In a slide carburettor, fuel must reach the middle of the air stream through a tube that a moving needle enters. Distances run along the slide's axis from the throat's centre.

- Plastic body: blind 7 mm bore from about 7 mm to a floor at 20 mm. The throat is 8.5 mm wide.
- The closing slide passes over the tube with a 3.4 mm hollow in its face.
- Needle: 1.95 mm land, then a slight taper. It reaches 9.5 mm at its deepest and needs 0.025 mm a side at the land to meter idle.
- Fuel comes from the side at 16 mm, through a holder with a 2.8 mm nose that ends 2.8 mm from the axis.
- Fuel must not creep along the outside into the throat. A 5 × 1 mm O-ring is available.
- Methanol, nitromethane, vibration.
- 20,000 a year.

Idle depends on a gap of 0.025 mm a side, so the needle's bore must be accurate and keep its size in fuel. The jet is turned from C360 brass and reamed to 2 mm, down to 10 mm, just beyond the needle's deepest reach. A 1.8 mm drilling carries on to the fuel.

The tube is 3 mm outside, which clears the slide's hollow by 0.2 mm a side. It ends 0.5 mm from the throat's centre.

The 7.06 mm body is a 0.06 mm press in the plastic. At 16 mm a groove, 3 mm wide and 5 mm at its floor, leads fuel round to a 1.2 mm cross hole, so the jet can go in at any angle. The holder's nose stands in this groove and locks the jet lengthways if the press fit relaxes.

Between groove and throat the O-ring sits on a 5.3 mm root, squeezed by 15%.

CAD program (FreeCAD, mm):

```python
"""Jet."""

import math

import FreeCAD as App
import Part
from FreeCAD import Vector

slide_floor = 6.5
jet_d = 7
jet_y = 0.5
jet_end = 20
jet_bore = 2
needle_y = 16
orifice = 1.2


def turned(profile):
    """Revolves a profile of (diameter, z) points about the z axis."""
    points = [Vector(d / 2, 0, z) for d, z in profile]
    face = Part.Face(Part.makePolygon(points + points[:1]))
    return face.revolve(Vector(0, 0, 0), Vector(0, 0, 1), 360)


def groove(d, root, z0, z1):
    return [(d, z0), (root, z0), (root, z1), (d, z1)]


def point(d):
    """The length of a drill's point."""
    return d / 2 * math.tan(math.radians(20))


jet_fit, jet_ring_y, gallery_d, gallery_w = jet_d + 0.06, 11, 5, 3  # an O-ring shuts the fuel gallery off from the throat
jet_outside = [(0, jet_y), (2.6, jet_y), (3, jet_y + 0.2), (3, slide_floor + 0.5), (jet_d - 0.6, slide_floor + 0.5), (jet_fit, slide_floor + 1.2),
               *groove(jet_fit, jet_d - 1.7, jet_ring_y - 0.75, jet_ring_y + 0.75), *groove(jet_fit, gallery_d, needle_y - gallery_w / 2, needle_y + gallery_w / 2),
               (jet_fit, jet_end - 1.2), (jet_d - 1.2, jet_end), (0, jet_end)]
jet_drill, jet_reamed, jet_depth = jet_bore - 0.2, 10, needle_y + 1
jet_inside = [(0, jet_y), (jet_bore, jet_y), (jet_bore, jet_reamed), (jet_drill, jet_reamed), (jet_drill, jet_depth),
              (0, jet_depth + point(jet_drill))]

cross_hole = Part.makeCylinder(orifice / 2, jet_d, Vector(0, 0, needle_y), Vector(0, -1, 0))

result = turned(jet_outside).cut(turned(jet_inside)).cut(cross_hole)
Part.show(result)
```
